Needed: a cover for the air intake in the front of the drone's hood. Air enters here to cool the flight controller behind it. Straw, insects and anything else over 5 mm must stay out.

Take the middle of the opening's lower edge as datum. The opening is 82 mm wide there, with 3 mm corner radii. It narrows to 78 mm at 26 mm up, where the corners have a 7 mm radius, and its crown is about 29 mm up in the middle. The hood's wall is 2.8 mm thick at the opening's lower edge and 3.1 mm at its crown, and the cover should lie within it. The opening has no ledge; the cover is glued in round its edge.

Leave at least 500 mm² open. The customer's badge, 20 × 11 mm, needs a plain field in the middle that stands slightly proud of the hood. The cover lives in full sun and is hosed daily. 10,000 a year.

Sun and water point to ASA, and the many small holes to injection moulding, which forms them all in one shot.

The plate is 2 mm thick and follows the opening with 0.1 mm of gap all round. Its back lies 2.5 mm behind the hood's outer surface, still within the wall, so its front lies 0.5 mm below the outer surface.

The holes are hexagons 4 mm across flats, which stops anything over 5 mm. Set in staggered rows, they leave even bars of 1.4 mm. There are 46 of them at 13.9 mm² each, so about 640 mm² is open.

The middle holes are left out for the badge. Its field is 27 mm wide and 12 mm high, with the lower corners cut off, and still takes the 20 × 11 mm badge. It rises 0.8 mm from the plate and so stands 0.3 mm proud of the hood.

The middle row of holes and the badge's field are centred 13.4 mm above the datum. If all the holes and the field sat 1 mm higher, only 0.5 mm of rim would be left above the outermost hole at each end of the top row, which may not fill and will crack easily. Where they are, the rim is at least 1.4 mm wide everywhere.

The part in FreeCAD (millimetres):

```python
"""Intake grille. The opening's lower edge is at z = 48 and the hood's outer surface at y = 160; y points forward, z up."""

import math

import FreeCAD as App
import Part
from FreeCAD import Vector

WALL = 2.5                      # mouldings
HOOD_ROWS = [(-88, 62, 81), (-50, 57, 86), (-4, 48, 88), (40, 48, 88), (100, 48, 87), (160, 48, 83)]


def outline(*points, by=0):
    """A convex face in the XZ plane through (x, z, corner radius), inset by a distance."""
    corners = [Vector(x, 0, z) for x, z, radius in points]
    arcs = []
    for i, corner in enumerate(corners):
        back = (corners[i - 1] - corner).normalize()
        ahead = (corners(i + 1) if callable(corners) else corners[(i + 1) % len(corners)]) - corner
        ahead.normalize()
        inward = (back + ahead).normalize()
        half = back.getAngle(ahead) / 2
        radius = points[i][2] - by
        tip = corner + inward * (by / math.sin(half))
        reach = radius / math.tan(half)
        middle = tip + inward * (radius / math.sin(half) - radius)
        arcs.append((tip + back * reach, middle, tip + ahead * reach))
    edges = []
    for i, (start, middle, end) in enumerate(arcs):
        edges.append(Part.LineSegment(arcs[i - 1][2], start).toShape())
        edges.append(Part.Arc(start, middle, end).toShape())
    return Part.Face(Part.Wire(edges))


def symmetric(*half, by=0):
    """An outline whose right half is given."""
    return outline(*half, *[(-p[0], *p[1:]) for p in half[::-1] if p[0]], by=by)


def hexagon(flats, x=0, z=0, turn=0):
    radius = flats / 2 / math.cos(math.pi / 6)
    angles = [math.radians(turn + 60 * i) for i in range(7)]
    return Part.Face(Part.makePolygon(
        [Vector(x + radius * math.cos(a), 0, z + radius * math.sin(a)) for a in angles]))


def pad(face, start, end):
    """The face extruded along y."""
    return face.translated(Vector(0, start, 0)).extrude(Vector(0, end - start, 0))


HOOD_LOW = 44
HOOD_FRONT = HOOD_ROWS[-1][0]


def intake(by=0):
    return symmetric((41, HOOD_LOW + 4, 3), (39, 74, 7), (0, 78, 150), by=by)


# the rows lie low enough to leave a sound rim above the ends of the top one
centres = [(5.4 * (i + j % 2 / 2), 52 + 4.7 * j) for j in range(5) for i in range(-6, 7 - j % 2)]
cells = [pad(hexagon(4, x, z, turn=30), HOOD_FRONT - WALL, HOOD_FRONT - 0.5)
         for x, z in centres if abs(x) > 14 or abs(z - 61.4) > 5]
grille = pad(intake(0.1), HOOD_FRONT - WALL, HOOD_FRONT - 0.5).cut(cells)
plate = pad(symmetric((10, 55.4, 1), (13.5, 59, 1), (13.5, 67.4, 1)), HOOD_FRONT - 0.5, HOOD_FRONT + 0.3)      # the badge plate

result = grille.fuse(plate).removeSplitter()
Part.show(result)
```
